Needles and stopcocks lock onto a syringe through this part, which users unscrew by hand to rinse the outlet. Behind it is a steel cap, tapped M8 x 0.75 through a 4 mm floor whose front face is zero. A plastic outlet cone passes through the part: its tip stands at −17.8 mm, its 4.65 mm shank begins 12.3 mm behind the tip, and its 6.5 mm head must be pushed back from +4.5 mm against a soft seat that creeps. Finger torque is 200 N mm. Female fittings to ISO 80369-7 need a right-hand thread with two starts, 2.5 mm pitch and 5 mm lead, 8.0 mm at the root and 7.0 mm at the crests, with the cone at least 2.1 mm proud. With a fitting locked on, the sample doesn't touch the part, but solvent rinses do. 2,000 a year.

Two small threads, one of them inside a narrow collar, suit free-cutting brass C360. It is turned from bar and nickel plated against the rinses.

The collar is 9 mm outside, which leaves 0.5 mm of wall at the thread's root. Its mouth at −15.5 mm leaves the cone 2.3 mm proud. The lock thread fills the first 6 mm of a 10 mm deep bore; the rest is relief for the inside tool.

Fingers turn an 11.5 mm band, 6 mm long, which takes the knurl. 200 N mm there is about 17 N on each side.

The 5 mm shank ends at +4.5 mm, so the band stands 0.5 mm clear of the cap. The thread therefore loads only the seat, and the user can tighten as it creeps. A 6.9 mm neck relieves the thread at the band. The 4.6 mm bore grips the cone by 0.05 mm.

The model, in CadQuery:

```python
"""Lock hub, along X with its mouth toward -X. Zero is the band's rear face, 0.5 mm in front of the cap's face."""

from math import radians, tan
import cadquery as cq

EDGE = 0.3
BAND_D, BAND_L = 11.5, 6  # the knurl is drawn plain
COLLAR_D, COLLAR_L = 9, 9
LOCK_ROOT, LOCK_CREST, LOCK_PITCH, LOCK_STARTS = 8, 7, 2.5, 2
LOCK_GROOVE, LOCK_FLANK = 1.5, 30  # width at the root and flank angle
LOCK_L, LOCK_DEPTH = 6, 10  # thread, then its relief
HUB_THREAD, HUB_PITCH, HUB_SHANK = 8, 0.75, 5  # M8 x 0.75
HUB_NECK_D, HUB_NECK_L, HUB_BORE = 6.9, 1.3, 4.6

nose, lead = -BAND_L - COLLAR_L, LOCK_PITCH * LOCK_STARTS
root, crest = LOCK_ROOT / 2, LOCK_CREST / 2
# One turn of the lock thread's ridge, its foot sunk in the wall
foot = LOCK_PITCH - LOCK_GROOVE + EDGE * tan(radians(LOCK_FLANK))
height = root - crest + EDGE / 2
tip = foot - 2 * height * tan(radians(LOCK_FLANK))
ridge = (
    cq.Workplane("XZ")
    .polyline([(crest, -tip / 2), (crest + height, -foot / 2),
               (crest + height, foot / 2), (crest, tip / 2)])
    .close()
    .sweep(cq.Workplane(obj=cq.Wire.makeHelix(lead, lead, crest)), isFrenet=True)
    .rotate((0, 0, 0), (0, 1, 0), 90)
)
lock = cq.Workplane()
for turn in range(-2, 3):
    lock = lock.union(ridge.translate((nose + turn * LOCK_PITCH, 0, 0)))
lock = lock.intersect(
    cq.Workplane(origin=(nose + EDGE, 0, 0))
    .box(LOCK_L - EDGE, COLLAR_D, COLLAR_D, centered=(False, True, True))
)

thread_edge = HUB_PITCH * 2 / 3
hub = (
    cq.Workplane("XY")
    .polyline([
        (nose, root), (nose + LOCK_DEPTH, root), (nose + LOCK_DEPTH, HUB_BORE / 2),
        (HUB_SHANK - EDGE, HUB_BORE / 2), (HUB_SHANK, HUB_BORE / 2 + EDGE),
        (HUB_SHANK, HUB_THREAD / 2 - thread_edge), (HUB_SHANK - thread_edge, HUB_THREAD / 2),
        (HUB_NECK_L, HUB_THREAD / 2), (HUB_NECK_L, HUB_NECK_D / 2), (0, HUB_NECK_D / 2),
        (0, BAND_D / 2 - EDGE), (-EDGE, BAND_D / 2),
        (-BAND_L + EDGE, BAND_D / 2), (-BAND_L, BAND_D / 2 - EDGE),
        (-BAND_L, COLLAR_D / 2), (nose + EDGE / 2, COLLAR_D / 2), (nose, COLLAR_D / 2 - EDGE / 2),
    ])
    .close()
    .revolve(360, (0, 0, 0), (1, 0, 0))
    .union(lock)
)

result = hub
```
